Four steel screws under a pool cleaner need covering, so that they cannot scratch a vinyl liner. Datum: the outer face of the soft foot pad round each screw is Z 0, and Z goes inward; mm.
- Hole in the pad: 10 across at Z 0, 9.94 at Z 3.
- Behind it the pad has a recess 11.4 across.
- The screw's head, 6.5 across, comes out to Z 2.2.
- A hard face, the sole, lies at Z 4.7.
- Nothing may stand out beyond Z 0.
- Water pressure may pull with 0.3 bar, which is 2.4 N over the hole.
- It must go in by thumb and stay in, in chlorinated water.
- 200,000 a year, four to a cleaner.

The pad is soft, so the cap can be a plain rigid cup and let the pad give way. It is 10.1 mm across and so grips the 10 mm hole lightly. A bead, 0.6 mm proud, starts 3 mm in, just where the hole opens into its recess. Its inner side slopes, which lets a thumb push it through; its outer side is square, against the 2.4 N.

Height is set from both ends. At 4.5 mm the cup's rim stops 0.2 mm short of the sole. With an end wall of 1.3 mm, 0.9 mm is left in front of the screw's head. The side wall is 1.3 mm as well, and clears the head by about 0.4 mm.

HDPE suits it: it is tough, slippery and untroubled by chlorine. At 200,000 a year it is injection moulded, parted under the bead so that the mould can open without an undercut.

The model, in OpenSCAD:

```openscad
// Screw cap. Its bead snaps through the soft pad.

$fn = 96;

CAP_D = 10;
CAP_H = 4.5;
CAP_WALL = 1.3;
CAP_GRIP = 0.1;
CAP_BEAD = 0.6;
CAP_BEAD_Z = 3;

r = (CAP_D + CAP_GRIP) / 2;

function xy(p) = [p[0], p[1]];
function unit(v) = v / norm(v);

// The arc that rounds corner p, between its neighbours a and b.
function rounded(a, p, b, radius) =
    let (
        u = unit(a - p),
        v = unit(b - p),
        half = acos(u * v) / 2,
        centre = p + unit(u + v) * radius / sin(half),
        start = p + u * radius / tan(half) - centre,
        from = atan2(start[1], start[0]),
        sweep = -sign(cross(u, v)) * (180 - 2 * half),
        steps = ceil($fn / 4)
    )
    [for (i = [0 : steps])
        centre + radius * [cos(from + sweep * i / steps), sin(from + sweep * i / steps)]];

// A face through these corners; a third number rounds that corner.
module outline(points) {
    n = len(points);
    polygon([
        for (i = [0 : n - 1])
            let (p = points[i])
            each len(p) == 3
                ? rounded(xy(points[(i + n - 1) % n]), xy(p), xy(points[(i + 1) % n]), p[2])
                : [p]
    ]);
}

// An outline of radii and heights, revolved about Z.
module turned(points) {
    rotate_extrude() outline(points);
}

module cap() {
    turned([
        [0, 0],
        [r - 0.04, 0, 0.5],
        [r, CAP_BEAD_Z],
        [r + CAP_BEAD, CAP_BEAD_Z],
        [r + CAP_BEAD, CAP_BEAD_Z + 0.8],
        [r - 0.2, CAP_H],
        [r - CAP_WALL, CAP_H],
        [r - CAP_WALL - 0.1, CAP_WALL, 0.5],
        [0, CAP_WALL]
    ]);
}

cap();
```
